A mobile robot's battery hangs in a bay under its steel main plate. This part closes one end of the bay and carries that end of the battery tray. We need 600 a year.

Datum: the bay's end plane, at mid-width, level with the tray's top.
- The main plate's underside is 104 mm up. It has two slots, 24.2 x 5.2 mm and 6 mm deep, centred 60 mm to each side and 2.5 mm outward.
- Steel side walls stand 172 mm apart.
- The tray has two 6 mm holes, 65 mm to each side and 22 mm outward, and beside these holes it ends 32 mm outward. It is screwed on from below.
- The battery's leads come out through this end, up to 41 mm off the middle and 63 mm up. The battery must come down with them attached.
- A switch 54 mm wide stands on the tray from 8 mm outward.
- Load: half of 10 kg, tripled for shocks: 150 N.

The wall joins a welded steel chassis, so it is S235 sheet, laser-cut and bent once. The main plate's slots call for 5 mm sheet. Two 24 mm tabs, 5 mm high, drop into them and place the wall for welding.

The foot turns outward, away from the battery, and reaches 30 mm. It has two M5 threads for the tray; 5 mm of sheet gives them one diameter of length, so no nuts are needed.

A notch 96 mm wide and 68 mm high, open at the bottom, lets the battery come down with its leads on. It runs on through the foot and so clears the switch too. Two feet of 38 mm remain. Each carries 75 N about 20 mm from the wall: 1.5 N m on 38 x 5 mm is under 10 MPa. Above the notch, 36 mm of wall still ties the side walls together. The inside bend radius equals the thickness.

The model, in CadQuery:

```python
"""Cross wall. The bay's end face is x = 0; the feet point away from the bay."""

import cadquery as cq

SIDES = (-1, 1)  # left, right; or rear, front
PLATE_Z = 160
TAB_W = 24
TAB_H = 5
CROSS_TABS = (-60, 60)
BAY_W = 172
BAY_Z = 56
CROSS_T, CROSS_R, CROSS_FOOT, CROSS_PITCH = 5, 5, 30, 130
CROSS_NOTCH_W, CROSS_NOTCH_Z = 96, 124  # open below, so that the battery comes down with its leads on

CROSS_H = PLATE_Z - BAY_Z
CROSS_BEND = CROSS_R + CROSS_T
CROSS_TAPS = [(CROSS_FOOT - 8, s * CROSS_PITCH / 2) for s in SIDES]
CROSS_NOTCH_R = 10

wall = (
    cq.Workplane("XZ")
    .moveTo(0, CROSS_H)
    .lineTo(0, CROSS_BEND)
    .tangentArcPoint((CROSS_BEND, 0), relative=False)
    .lineTo(CROSS_FOOT, 0)
    .lineTo(CROSS_FOOT, CROSS_T)
    .lineTo(CROSS_BEND, CROSS_T)
    .tangentArcPoint((CROSS_T, CROSS_BEND), relative=False)
    .lineTo(CROSS_T, CROSS_H)
    .close()
    .extrude(BAY_W / 2, both=True)
)

tabs = (
    cq.Workplane("XY", origin=(0, 0, CROSS_H))
    .pushPoints([(CROSS_T / 2, y) for y in CROSS_TABS])
    .rect(CROSS_T, TAB_W)
    .extrude(TAB_H)
)

notch = (
    cq.Workplane("YZ")
    .rect(CROSS_NOTCH_W, 2 * (CROSS_NOTCH_Z - BAY_Z))
    .extrude(CROSS_FOOT)
    .edges("|X")
    .fillet(CROSS_NOTCH_R)
)

taps = cq.Workplane("XY").pushPoints(CROSS_TAPS).circle(2.5).extrude(CROSS_T)

result = wall.union(tabs).cut(notch).cut(taps)
```
